- Forms a lasting seat for a motor's front ball bearing inside an aluminium bracket.
- Datum: the bracket's inner shoulder, on which both the bearing and this part rest.
- Bracket: bore 67 H7, 15.8 mm deep from the shoulder.
- Bearing: 62 outside, 16 wide. A spring plate presses on its outer ring at 16 from the shoulder, and must touch nothing else near it.
- The bore closes by up to 0.025 when this part is pressed in.
- Load: 873 N across. The bracket runs warm, about 50 K above assembly temperature.
- 20,000 a year.

Aluminium grows about 10 millionths per kelvin more than steel. Over 62 mm and 50 K that is 0.03 mm, enough to loosen a bearing seated directly in the bracket. A steel ring grows with the bearing and moves the difference to its own outside, where a tight press fit can absorb it.

The outside is 67.08 mm, 0.08 mm over the bracket's nominal bore, against a loss of 0.034 mm when warm. The bore is turned to 62.025 mm H6, so that it comes back to the bearing's size once pressed in. The wall is 2.5 mm.

A length of 15.4 mm leaves the bearing 0.6 mm proud, so the spring plate presses on the bearing alone. The end that enters first is tapered, and the bearing's mouth has a 0.5 mm chamfer. S355 tube leaves little to turn away.

The part in FreeCAD (millimetres):

```python
"""Front bearing liner."""

import FreeCAD as App
import Part
from FreeCAD import Vector

FRONT_BEARING = (30, 62, 16, 40)
FRONT_LINER_D = 67
LINER_TIGHT = 0.08
FRONT_LINER_SHRINK = 0.025


def half_section(points):
    """Half of a turned shape's section, from (radius, z)."""
    corners = [Vector(r, 0, z) for r, z in points]
    return Part.Face(Part.makePolygon(corners + corners[:1]))


FRONT_LINER_L = FRONT_BEARING[2] - 0.6


def liner_outside(d, length):
    """From the end that is pressed in first to the mouth, as (radius, z)."""
    r = (d + LINER_TIGHT) / 2
    return [(r - 0.6, 0), (r, 1), (r, length - 0.3), (r - 0.3, length)]


FRONT_LINER_R = (FRONT_BEARING[1] + FRONT_LINER_SHRINK) / 2
FRONT_LINER_BORE = [(FRONT_LINER_R + 0.5, FRONT_LINER_L), (FRONT_LINER_R, FRONT_LINER_L - 0.5), (FRONT_LINER_R, 0)]

section = half_section([*liner_outside(FRONT_LINER_D, FRONT_LINER_L), *FRONT_LINER_BORE])
liner = section.revolve(Vector(0, 0, 0), Vector(0, 0, 1), 360)

result = liner
Part.show(result)
```
